The tray catches what a floor robot's front roller throws forward, and slides out sideways for emptying. Origin: the stop at the slide's inner end, on the slot's centre line. s runs outward, y toward the roller, and z is the height above the floor with the brush deck raised, in mm.

- Slot in the deck: 61.4 wide, 3.4 high, lower face z 109; opening between its lips 51
- Roller: axis y 58, z 64; 56 across; from s 38 to s 368
- Latch pin, 5 mm, sprung, from above: s 360, y 8; after one press it must not catch again while the tray is drawn out
- A rubber skirt, from s 34 to s 372, is bonded on the roller side
- At work the deck floats 36 lower; objects up to 35 high may come from the front and must lift it
- Scrubbing water must not collect; a squeegee behind the rollers takes up what drains to the floor
- 4,000 a year

The tray is a long tub with a flange, 2.5 mm thick and 60 mm wide, that runs in the slot with 0.7 mm of play each side. It is moulded in ABS with 1.8 mm walls and 1.5 degrees of draft, and everything opens upward.

The roller side, flange included, is cut down to a sill at z 88, so litter flies in over it. The floor is at z 64, which is 28 mm over the ground at work. An object of 35 mm would hit an upright front wall, so its foot is a ramp from z 64 to z 75, which lifts the deck instead.

The tub with its ramp runs on to s 372, and the sill to s 368. With a mouth that stops at s 342, the roller's last 26 mm would throw against a closed wall. With a tub that stops at s 352, the skirt would need an upright fin to carry it on to s 372, and an object 28 to 35 mm high that passes the tub's end would be stopped by the fin. The tub's corner at the skirt's end is squared, to back the skirt there.

The flange from s 350 to s 382, with the latch hole, shuts the tub from above and can't be moulded with it, so it is a separate 2.5 mm plate of ABS, welded onto the walls at z 109. It takes nothing from the mouth, as the slot's lip hangs lower. The tray is tipped out over its inner end, so that no litter stays under the plate.

An 8 mm hole in the plate takes the latch pin. Once released, the pin drops into the open tub. A spout at the inner end, sloped at 35 degrees, lifts it out over the end wall.

The floor has 56 holes of 2.5 mm, which let the water out and keep back the coarse litter.

The model, in CadQuery:

```python
"""Debris tray, drawn in the robot's coordinates: the brief's s is 178 - x, its y is y + 121, and z is the same."""

import math
import cadquery as cq

PLATE = 3
ROLLER_X = (-190, 140)
DECK_X = (-200, 178)
RAIL_Z = 109
RAIL_PLAY = 0.7
LATCH_X = -182
TRAY_HOOK_Y = -113
LATCH_LEAD = (165, 24, 35)  # the spout that lifts the tray's latch over the far wall: its centre in x, its diameter and slope
TRAY_RAMP = ((-127, 64), (-146, 75))
TRAY_X, TRAY_Y, TRAY_Z, TRAY_DRAFT, SILL_Z = (-194, 174), (-146, -97), TRAY_RAMP[0][1], 1.5, 88
DRAIN_HOLES, DRAIN_ROWS = (2.5, 12, 28), (-105, -115)  # the tray lets its water out ahead of the squeegee: diameter, pitch, holes in a row


def tan(degrees):
    return math.tan(math.radians(degrees))


def box(x0, x1, y0, y1, z0, z1):
    return cq.Workplane("XY", origin=(x0, y0, z0)).box(x1 - x0, y1 - y0, z1 - z0, centered=False)


def oblong(a, b, radius=0):
    sketch = cq.Sketch().rect(a, b)
    return sketch.vertices().fillet(radius).reset() if radius else sketch


def drafted(centre, a, b, depth, radius=0):
    """A rounded block that hangs from the top of the flange and narrows on its way down."""
    draw = depth * tan(TRAY_DRAFT)
    top = oblong(a, b, radius)
    bottom = oblong(a - 2 * draw, b - 2 * draw, radius - draw if radius else 0)
    return (
        cq.Workplane("XY", origin=(*centre, RAIL_Z + 2.5))
        .placeSketch(top, bottom.moved(cq.Location((0, 0, -depth))))
        .loft(ruled=True)
    )


HOOD_X = (ROLLER_X[0] - 1, ROLLER_X[1] + 1)


def tray_tub(inset):
    (y0, z0), (y1, z1) = TRAY_RAMP
    ramp = cq.Plane(origin=(0, y0, z0), xDir=(1, 0, 0), normal=(0, z1 - z0, y0 - y1))
    below = cq.Workplane(ramp).workplane(offset=inset).rect(400, 100).extrude(-30)
    return drafted(
        (sum(TRAY_X) / 2, sum(TRAY_Y) / 2),
        TRAY_X[1] - TRAY_X[0] - 2 * inset,
        TRAY_Y[1] - TRAY_Y[0] - 2 * inset,
        RAIL_Z + 2.5 - TRAY_Z - inset,
        6 - inset,
    ).cut(below)


def tray_mouth():
    """Toward the front roller."""
    return (
        cq.Workplane("XZ", origin=(0, -88, 0))
        .polyline([(-190, SILL_Z), (140, SILL_Z), (142, 113), (-192, 113)])
        .close()
        .extrude(16)
        .faces("<Z")
        .edges("|Y")
        .fillet(3)
    )


SKIRT_X = (HOOD_X[0] - PLATE, HOOD_X[1] + PLATE)


def latch_lead(wall):
    """The latch's pin drops into the tray as this is drawn, and rides out again up a spout in the far wall; with wall, the plastic under it."""
    x, d, slope = LATCH_LEAD
    r = d / 2 + wall / math.sin(math.radians(slope))
    cone = cq.Solid.makeCone(r, r - 7 * tan(90 - slope), 7, cq.Vector(x, TRAY_HOOK_Y, RAIL_Z + 2.5), cq.Vector(0, 0, -1))
    return cq.Workplane(obj=cone)


# squares the tub's corner behind the skirt's end
corner = drafted(
    ((SKIRT_X[0] + TRAY_X[0] + 9) / 2, TRAY_Y[1] - 1.9),
    TRAY_X[0] + 9 - SKIRT_X[0],
    3.8,
    RAIL_Z + 2.5 - TRAY_Z,
)
cover = box(-210, -172, -160, -80, RAIL_Z, 120)  # here the flange lies over the tub: a separate plate, welded onto the walls
flange = (
    box(-204, DECK_X[1] - 0.1, -151.7 + RAIL_PLAY, -90.3 - RAIL_PLAY, RAIL_Z, RAIL_Z + 2.5)
    .edges("|Z and <X")
    .fillet(4)
    .edges("|Z and >X")
    .fillet(2)
)

d, pitch, count = DRAIN_HOLES
hook_hole = cq.Workplane("XY", origin=(LATCH_X, TRAY_HOOK_Y, RAIL_Z)).circle(8 / 2).extrude(2.5)
drain_holes = (
    cq.Workplane("XY", origin=(0, 0, TRAY_Z))
    .pushPoints([(sum(TRAY_X) / 2 + (k - (count - 1) / 2) * pitch, y) for k in range(count) for y in DRAIN_ROWS])
    .circle(d / 2)
    .extrude(2)
)

tray = (
    tray_tub(0)
    .union(corner)
    .union(flange)
    .union(latch_lead(1.8).intersect(box(0, DECK_X[1], *TRAY_Y, TRAY_Z, RAIL_Z)))
    .cut(tray_tub(1.8).cut(cover))
    .cut(tray_mouth().cut(cover))
    .cut(latch_lead(0))
    .cut(hook_hole)
    .cut(drain_holes)
)

result = tray
```
